- Swings one flipper of a tracked robot. Two such gears, left and right, are driven by one shaft, and their flippers must stand in line.
- Datum: the flipper sleeve's axis, with z = 0 at the circlip that holds the gear, and z toward the hull's wall.
- Sleeve: a hexagon 43 mm across flats, from z = 0 to 25.5, with a corner toward the flipper. A bearing ring starts at z = 27, with 2 mm of shims before it.
- Pinion: module 2.5, 20°, 17 teeth, from z = −2 to 41, on an axis 106.25 mm away. The ratio is 4 to 1.
- A fixed bearing housing, 100 mm across, starts at z = 27.
- Room: a plate at z = −7, on one side with a bearing boss round the pinion's shaft that reaches z = −3; batteries that, with their play, reach z = −2, from 77 mm below the axis down; bus bars 104 mm below the axis; the hull's wall at z = 65; tie rods that come within 107 mm of the axis.
- Load: 750 N m rated, 1,000 N m peak, possibly all on one gear. 15°/s, part turns only, greased.
- It must come off for bearing service.
- 40 a year.

The ratio and centre distance fix 68 teeth. At 750 N m the tooth force is 750 / 0.085 = 8.8 kN. On a 40 mm face, the contact stress is 190 × 2.5 × √(8,820 / (40 × 42.5) × 1.25) ≈ 1,200 MPa. That calls for hard flanks, so the gear is hobbed from 16MnCr5 and case-hardened.

The sleeve leaves only 25 mm for the nave, but the teeth want 40 mm. The rim therefore reaches out over the bearing housing: its 150 mm bore clears the 100 mm housing by 25 mm all round. The rim is 6.9 mm thick below the tooth roots.

A 5 mm web joins nave and rim near the middle of the face. Ten 25 mm holes lighten it. The bridges between them carry 1,000 N m at about 32 MPa in shear.

The bore is a broached hexagon, with one tooth centred over a corner. Fitted with that corner toward the flipper, every gear sits at the same angle, and left and right flippers line up. Two M8 holes in lugs on the nave take a puller.

The part in CadQuery (millimetres):

```python
"""Flipper gear."""

import math
import cadquery as cq

BACKLASH = 0.12  # off the thickness of a tooth


def polar(r, angle):
    return r * math.cos(math.radians(angle)), r * math.sin(math.radians(angle))


def circle_of(n, d, start=0):
    return [polar(d / 2, start + 360 * k / n) for k in range(n)]


GEAR_M = 2.5
GEAR_TEETH = 68
GEAR_HUB = 25
GEAR_HEX = 43
GEAR_W = 40
GEAR_RIM = 75
GEAR_NAVE = 30
GEAR_WEB = 5
PULLER_HOLES = circle_of(2, 74, 90)


def involute_outline(m, teeth, thickness, root, tip):
    """Teeth of 20 degrees and this thickness between two radii, one of them on +x."""
    pitch = m * teeth / 2
    base = pitch * math.cos(math.radians(20))
    involute = lambda r: math.tan(a := math.acos(base / r)) - a
    half = lambda r: math.degrees(thickness / (2 * pitch) + involute(pitch) - involute(r))
    middle = (root + tip) / 2
    shape = cq.Workplane("XY").moveTo(*polar(root, -half(root)))
    for k in range(teeth):
        mid = 360 * k / teeth
        if k > 0:
            shape = shape.lineTo(*polar(root, mid - half(root)))
        shape = (
            shape.threePointArc(polar(middle, mid - half(middle)), polar(tip, mid - half(tip)))
            .lineTo(*polar(tip, mid + half(tip)))
            .threePointArc(polar(middle, mid + half(middle)), polar(root, mid + half(root)))
        )
    return shape.close()


def gear_outline(m, teeth):
    return involute_outline(m, teeth, math.pi * m / 2 - BACKLASH, m * (teeth / 2 - 1.25), m * (teeth / 2 + 1))


def drill(part, z, points, d, depth):
    """Holes down from a height. Tapped holes are drawn at the thread's diameter."""
    return part.cut(cq.Workplane("XY", origin=(0, 0, z)).pushPoints(points).circle(d / 2).extrude(-depth))


gear = gear_outline(GEAR_M, GEAR_TEETH).extrude(GEAR_W)
gear = drill(gear, GEAR_W, [(0, 0)], 2 * GEAR_RIM, GEAR_W - GEAR_HUB)

# it leaves the nave, with two lugs for a puller
relief_depth = GEAR_HUB - GEAR_WEB
nave = (
    cq.Workplane("XY")
    .circle(GEAR_NAVE)
    .extrude(relief_depth)
    .union(cq.Workplane("XY").slot2D(math.dist(*PULLER_HOLES) + 16, 16, 90).extrude(relief_depth))
    .edges("|Z")
    .edges(cq.selectors.BoxSelector((-9, -GEAR_NAVE, -1), (9, GEAR_NAVE, relief_depth + 1)))
    .fillet(9)
)
relief = cq.Workplane("XY").circle(GEAR_RIM).extrude(relief_depth).cut(nave)
gear = gear.cut(relief)

# a broached hexagon
hexagon = (
    cq.Workplane("XY")
    .polygon(6, GEAR_HEX / math.cos(math.radians(30)))
    .extrude(GEAR_HUB)
    .edges("|Z")
    .fillet(round(GEAR_HEX / 20))
)
gear = gear.cut(hexagon)

gear = drill(gear, GEAR_HUB, circle_of(10, 116), 25, GEAR_WEB)
gear = drill(gear, GEAR_HUB, PULLER_HOLES, 8, GEAR_HUB)

result = gear
```
